Between two links of a robot arm runs a narrow round seam, closed by a rubber band. This ring goes over the band, presses it down and is the visible finish of the joint.

- The seam is 6.5 mm wide, between castings of Ø116. The ring should lie flush with them and touch neither as they turn against each other.
- The band is 6.3 mm wide and Ø115.2 outside, and seals on lands of Ø113.
- A technician takes the ring off by hand to reach the screws behind it, and puts the same ring back.
- People touch it: no sharp edges.
- Indoor air, occasional splashes and cleaning agents.
- Two thousand a year.

A closed ring could not come off between two castings, so this one is open, with a gap of 1°, about 1 mm, and holds on by its own spring.

It is rolled from 0.5 mm strip with 40° more bend than it keeps on the band, so that it grips. In place it is Ø116 outside, flush with its neighbours. The inside is then Ø115 and presses on the Ø115.2 band all round. At 5.8 mm wide it leaves 0.35 mm on either side in the seam.

Hard-rolled 301 resists splashes and bears the opening. Even pulled quite straight, the strip's surface strains by 0.25 / 52 = 0.48%, some 930 MPa, so it springs back. A thicker strip would strain more in proportion. The long edges are polished to R0.2 for the hands that open it. Fingers take hold of the two ends at the gap, which cut square would be sharp and miss the need for no sharp edges. So their corners are rounded to R1, and their edges polished to R0.2 as well.

The model, in FreeCAD:

```python
"""Large seam ring."""

import FreeCAD as App
import Part
from FreeCAD import Vector

SHOULDER_HEIGHT = 122
SEAM = 6.5
RING_T = 0.5
RING_W = 5.8
RING_EDGE = 0.2
RING_CORNER = 1  # at the gap
RING_GAP = 1


class Large:
    """J1 to J3."""
    nose_d = 116
    port = 66.5


LARGE = Large()


def seam_ring(s):
    """Bright spring ring that presses the band on, the corners of its ends rounded and all its edges polished round."""
    outer = s.nose_d / 2
    inner = outer - RING_T
    profile = Part.Face(Part.makePolygon([
        Vector(inner, 0, -RING_W / 2),
        Vector(inner, 0, RING_W / 2),
        Vector(outer, 0, RING_W / 2),
        Vector(outer, 0, -RING_W / 2),
        Vector(inner, 0, -RING_W / 2),
    ]))
    ring = profile.revolve(Vector(0, 0, 0), Vector(0, 0, 1), 360 - RING_GAP)
    corners = sorted(ring.Edges, key=lambda e: e.Length)[:4]
    ring = ring.makeFillet(RING_CORNER, corners)  # the ends' corners, through the strip
    faces = sorted(ring.Faces, key=lambda f: f.Area)[-2:]
    return ring.makeFillet(RING_EDGE, [e for f in faces for e in f.Edges])  # all round the outer and the inner face


def make_large_seam_ring():
    return seam_ring(LARGE)


J1_AT = Vector(0, 0, SHOULDER_HEIGHT)

# The ring's axis points along -y, out of the housing's port, with the gap at the bottom
seam_place = App.Placement(
    J1_AT - Vector(0, LARGE.port + SEAM / 2, 0),
    App.Rotation(Vector(0, 0, -1), Vector(1, 0, 0), Vector(0, -1, 0), "ZXY"),
)

result = make_large_seam_ring().transformed(seam_place.toMatrix())
Part.show(result)
```
